Glass plates of 305 x 229 x 0.7 mm lie on this surface, held by 0.8 bar of suction while a cloth roller presses with 30 N and drags with 15 N; fixtures of up to 5 kg are sometimes fastened to it instead. It covers a body of 500 x 400 mm which, from its centre, has nine suction channels 6.35 mm wide at y = 0 to ±100 in steps of 25, running from x = −137.5 to 160, a seal cord round them of 410 x 360 mm, and M3 threads at y = ±191 (x = 0, ±100, ±200) and x = ±241 (y = ±50, ±150). Nothing may stand above the surface, which must be true within 0.03 mm each way, and 12 are needed a year.

Thin glass needs support almost everywhere, so suction enters through many small holes. There are 108 of 1 mm, in 12 columns and 9 rows at 25 mm, all under the plate and over the channels.

Drilling 1 mm through the full 8 mm would be slow and break drills. Wells of 2.5 mm, 5 mm deep from below, leave less than 3 mm for the fine drill.

The plate is 6061-T6, milled flat and hard anodised against wear by glass and fixtures. Eighteen countersunk M3 screws pull it onto the cord, with their heads just below the surface. Four M5 threads, 20 mm in from the edges and outside the seal, take a fixture or jack the top off.

At the hole mouths alone the suction is only 108 x 0.785 x 0.08 = 6.8 N. Whether leakage spreads it enough to stop creep is to be tested.

CAD program (FreeCAD, mm):

```python
"""Table top."""

import math
import FreeCAD as App
import Part
from FreeCAD import Vector

SIDES = (-1, 1)
CLEARANCE = {3: 3.4, 4: 4.5, 5: 5.5, 6: 6.6, 8: 9}
SUNK_HEAD = 2.24  # ISO 10642 head, in diameters
DRILL_POINT = 118
TABLE_L, TABLE_W = 500, 400
TOP_T = 8
TOP_SCREW_PITCH, TOP_SCREW_EDGE, CORNER_HOLE_EDGE = 100, 9, 20
EDGE_X, EDGE_Y = TABLE_L / 2 - TOP_SCREW_EDGE, TABLE_W / 2 - TOP_SCREW_EDGE
TOP_SCREWS = [(k * TOP_SCREW_PITCH, side * EDGE_Y) for side in SIDES for k in range(-2, 3)] + [(side * EDGE_X, (k + 0.5) * TOP_SCREW_PITCH) for side in SIDES for k in range(-2, 2)]
SUCTION_D, SUCTION_PITCH, SUCTION_COLUMNS, SUCTION_ROWS = 1, 25, 12, 9  # under a 15 inch glass
SUCTION_WELL_D, SUCTION_WELL_DEPTH = 2.5, 5  # drilled from below, so that the fine hole is short
SUCTION_XS = [(k - (SUCTION_COLUMNS - 1) / 2) * SUCTION_PITCH for k in range(SUCTION_COLUMNS)]
SUCTION_YS = [(k - (SUCTION_ROWS - 1) / 2) * SUCTION_PITCH for k in range(SUCTION_ROWS)]


def countersunk(size, depth):
    """A through hole with its countersink at the top, standing on z = 0."""
    r, mouth = CLEARANCE[size] / 2, (SUNK_HEAD * size + 0.1) / 2
    sink = mouth - r
    hole = Part.makeCylinder(r, depth - sink)
    return hole.fuse(Part.makeCone(r, mouth, sink, Vector(0, 0, depth - sink)))


def drill_point(d):
    return d / 2 / math.tan(math.radians(DRILL_POINT / 2))


def suction_hole():
    """A well from below, whose drill point runs into the fine hole."""
    neck = SUCTION_WELL_DEPTH + drill_point(SUCTION_WELL_D) - drill_point(SUCTION_D)
    well = Part.makeCylinder(SUCTION_WELL_D / 2, SUCTION_WELL_DEPTH)
    point = Part.makeCone(SUCTION_WELL_D / 2, SUCTION_D / 2, neck - SUCTION_WELL_DEPTH, Vector(0, 0, SUCTION_WELL_DEPTH))
    hole = Part.makeCylinder(SUCTION_D / 2, TOP_T - neck, Vector(0, 0, neck))
    return well.multiFuse([point, hole])


# edge screws
screw = countersunk(3, TOP_T)
cutters = [screw.translated(Vector(x, y, 0)) for x, y in TOP_SCREWS]

# suction holes and wells
suction = suction_hole()
cutters += [suction.translated(Vector(x, y, 0)) for y in SUCTION_YS for x in SUCTION_XS]

# corner holes, M5. Threads stand at their major diameter.
cutters += [Part.makeCylinder(5 / 2, TOP_T, Vector(a * (TABLE_L / 2 - CORNER_HOLE_EDGE), b * (TABLE_W / 2 - CORNER_HOLE_EDGE), 0)) for a in SIDES for b in SIDES]

top = Part.makeBox(TABLE_L, TABLE_W, TOP_T, Vector(-TABLE_L / 2, -TABLE_W / 2, 0))
top = top.cut(cutters)

result = top
Part.show(result)
```
